The lifting screw of a robot's neck hangs through a deck plate and is driven from below. Design the gear on its lower end.

- Datum: the deck's top, z = 0, where a bearing's inner ring ends (8 x 12.5 mm). The deck is 8 mm thick, with an 18 mm hole.
- The screw's end is a hexagon of 6.46 mm across flats down to z = -17, then an M6 thread. A nut there clamps the gear up against the bearing ring.
- The pinion is steel: 17 teeth, module 1, 20 degrees, cut 0.08 mm thin, from z = -19 to -9. Its axis is 51 mm away.
- Peak torque on the screw 0.45 N m, at up to 600 rpm, for some 13 seconds at a time.
- Nobody can grease it, and patients sleep next door.
- 5 to 40 C; 300 a year.

The centre distance settles the teeth: 2 x 51 - 17 = 85, a ratio of five. At a pitch radius of 42.5 mm, 0.45 N m is only 10.6 N on a tooth, about 3 MPa at the root over 8 mm of width. Acetal carries that easily, and runs dry and quietly on steel.

The toothed rim lies from z = -18 to -10, inside the pinion's width by 1 mm at each end and 2 mm under the deck. A 12 mm hub passes the deck's hole and meets only the bearing's inner ring.

A hexagon of 6.5 mm runs through all 18 mm, so the drive needs no key. The gear reaches 1 mm below the shaft's hexagon, so the nut clamps the gear. Acetal creeps, and that clamping will relax somewhat.

It is turned, broached and hobbed, with teeth 0.08 mm thin. Warmed by 25 degrees, the gear's radius grows by 0.12 mm, which closes the flanks by 2 x 0.12 x tan 20 = 0.09 mm. The pinion's teeth are as thin, so the pair has 0.16 mm of backlash, which still takes this.

CAD program (FreeCAD, mm):

```python
"""Lift gear. Here z = 0 is its lower, toothed face, 18 mm below the deck's top."""

import math

import FreeCAD as App
import Part
from FreeCAD import Vector

PLATE_T = 8
DECK_Z = 282
DECK_TOP = DECK_Z + PLATE_T
LIFT_TEETH = (17, 85)
MODULE = 1
BACKLASH = 0.08
LIFT_GEAR_Z = 272
LIFT_GEAR_W = 8
LIFT_HUB_D = 12
LIFT_HEX = 6.5


def polar(r, degrees):
    a = math.radians(degrees)
    return Vector(r * math.cos(a), r * math.sin(a), 0)


def teeth(count):
    """A 20 degree involute gear with a tooth on +x."""
    pitch_r = MODULE * count / 2
    base_r, root_r, tip_r = pitch_r * math.cos(math.radians(20)), pitch_r - 1.25 * MODULE, pitch_r + MODULE

    def involute(r):
        a = math.acos(min(base_r / r, 1))
        return math.tan(a) - a

    def half(r):
        return math.degrees((math.pi * MODULE / 2 - BACKLASH) / (2 * pitch_r) + involute(pitch_r) - involute(r))

    def point(r, side, tooth):
        return polar(r, 360 * tooth / count + side * half(r))

    start_r, edges = max(base_r, root_r), []
    for k in range(count):
        if start_r > root_r:
            edges.append(Part.LineSegment(point(root_r, -1, k), point(start_r, -1, k)).toShape())
        edges.append(Part.Arc(*[point(r, -1, k) for r in (start_r, pitch_r, tip_r)]).toShape())
        edges.append(Part.Arc(*[point(tip_r, side, k) for side in (-1, 0, 1)]).toShape())
        edges.append(Part.Arc(*[point(r, 1, k) for r in (tip_r, pitch_r, start_r)]).toShape())
        if start_r > root_r:
            edges.append(Part.LineSegment(point(start_r, 1, k), point(root_r, 1, k)).toShape())
        edges.append(Part.LineSegment(point(root_r, 1, k), point(root_r, -1, k + 1)).toShape())
    return Part.Face(Part.Wire(edges))


height = DECK_TOP - LIFT_GEAR_Z

gear = teeth(LIFT_TEETH[1]).extrude(Vector(0, 0, LIFT_GEAR_W))
hub = Part.makeCylinder(LIFT_HUB_D / 2, height - LIFT_GEAR_W, Vector(0, 0, LIFT_GEAR_W))

# LIFT_HEX is measured across the flats
hex_r = LIFT_HEX / 2 / math.cos(math.radians(30))
hexagon = Part.makePolygon([polar(hex_r, 60 * (i % 6)) for i in range(7)])
bore = Part.Face(hexagon).extrude(Vector(0, 0, height))

result = gear.fuse(hub).removeSplitter().cut(bore)
Part.show(result)
```
